This cover closes the left side of a benchtop laboratory robot, with its outer face 270 mm from the centreline, and wraps round the case's outer corners of 30 mm radius at the roof (450 mm above the bench) and 38 mm at the bottom (22 mm). Measured back from the case's front and up from the bench, it meets a hood that ends at 415 and 94 mm with a 49 mm corner, a sill whose rear edge is an arc of 827 mm radius about (880, 236), a flat roof panel ending 229.7 mm from the centreline, and a back panel set 5.5 mm inside the case's outline at 625 mm. A drawer 164.8 mm wide, from 110.6 mm back and 34 to 92 mm up, slides out through it; five mounting blocks meet its inner face 265 mm from the centreline, ethanol is wiped over it, and 300 are needed a year.

A large cover with two rounded corners is wanted, at only 300 a year. I cut it from 5 mm ABS sheet, bend it hot over a form and paint it. Both bends run from front to back, so a simple form does the work of a large mould. Their inner radii are 25 and 33 mm, at least five thicknesses.

In side view the panel is an L: a low skirt under the hood and a full-height part behind it. The inner corner has a 51 mm radius about the same centre as the hood's 49 mm corner, which keeps the seam at 2 mm all the way round. The front edge follows the sill's arc at the same distance.

The drawer's notch is 166.8 mm wide, for 1 mm of play on each side. It starts 29.5 mm above the bench, so part of the lower bend runs on beneath it and ties the short front piece to the rest. The mounting blocks are bonded inside, and the outer face has no screw holes.

The part in build123d (millimetres):

```python
"""Left panel."""

from build123d import *

WIDTH, DEPTH, HEIGHT, BOTTOM = 540, 630, 450, 22
SKIN = 5
TOP_R, LOW_R, SEAM_R = 30, 38, 50
BOW_R, BOW_Z = 880, 236  # the front is one arc, foremost at this height
SEAM, SEAM_X, SEAM_Z, SILL_SET = 2, 416, 93, 54
SEAM_Y = 230  # the roof is butted to the bent sides
DRAWER_X = (110.6, 275.4)
NOTCH_Z = 29.5
CUT = Mode.SUBTRACT
KEEP = Mode.INTERSECT


def both(v):
    return -v, v


def mid(pair):
    return (pair[0] + pair[1]) / 2


def side(y):
    """A sketch plane for (x, z); a negative extrusion runs to +y."""
    return Plane.XZ.offset(-y)


def span(a, b, r=0, mode=Mode.ADD):
    """A rectangle over two ranges."""
    with Locations((mid(a), mid(b))):
        RectangleRounded(a[1] - a[0], b[1] - b[0], r, mode=mode) if r else Rectangle(a[1] - a[0], b[1] - b[0], mode=mode)


def disc(places, d, mode=Mode.ADD):
    with Locations(*places):
        Circle(d / 2, mode=mode)


def round_off(sketch, r, *near):
    fillet([sketch.vertices().sort_by_distance((*p, 0))[0] for p in near], r)


def section(inset=0):
    """The case seen from the front, as (y, z)."""
    with BuildSketch() as outline:
        span(both(WIDTH / 2 - inset), (BOTTOM + inset, HEIGHT - inset))
        round_off(outline, TOP_R - inset, *[(y, HEIGHT) for y in both(WIDTH / 2)])
        round_off(outline, LOW_R - inset, *[(y, BOTTOM) for y in both(WIDTH / 2)])
    return outline.sketch


def within_bow(behind, mode=KEEP):
    disc([(BOW_R, BOW_Z)], 2 * (BOW_R - behind), mode)


def draped(outline, start):
    """A sheet bent to the case's section, trimmed square to a side outline, from y = start to the left."""
    case = extrude(Plane.YZ.offset(-1) * section(), DEPTH + 2, mode=Mode.PRIVATE)
    prism = extrude(side(start) * outline, -WIDTH * 2, mode=Mode.PRIVATE)
    skin = [part for face in case.faces().sort_by(Axis.X)[1:-1] if (common := face & prism) for part in common.faces()]
    return Solid.thicken(Shell(skin), -SKIN)


drawer = True

with BuildSketch() as outline:
    span((0, DEPTH), (0, HEIGHT + 1))
    span((-DEPTH, SEAM_X + SEAM / 2), (SEAM_Z - SEAM / 2, DEPTH), SEAM_R + SEAM / 2, CUT)
    within_bow(SILL_SET + SEAM / 2)
    if drawer:
        span((DRAWER_X[0] - 1, DRAWER_X[1] + 1), (NOTCH_Z, BOW_Z), 2, CUT)

result = draped(outline.sketch, SEAM_Y + 0.3)
```
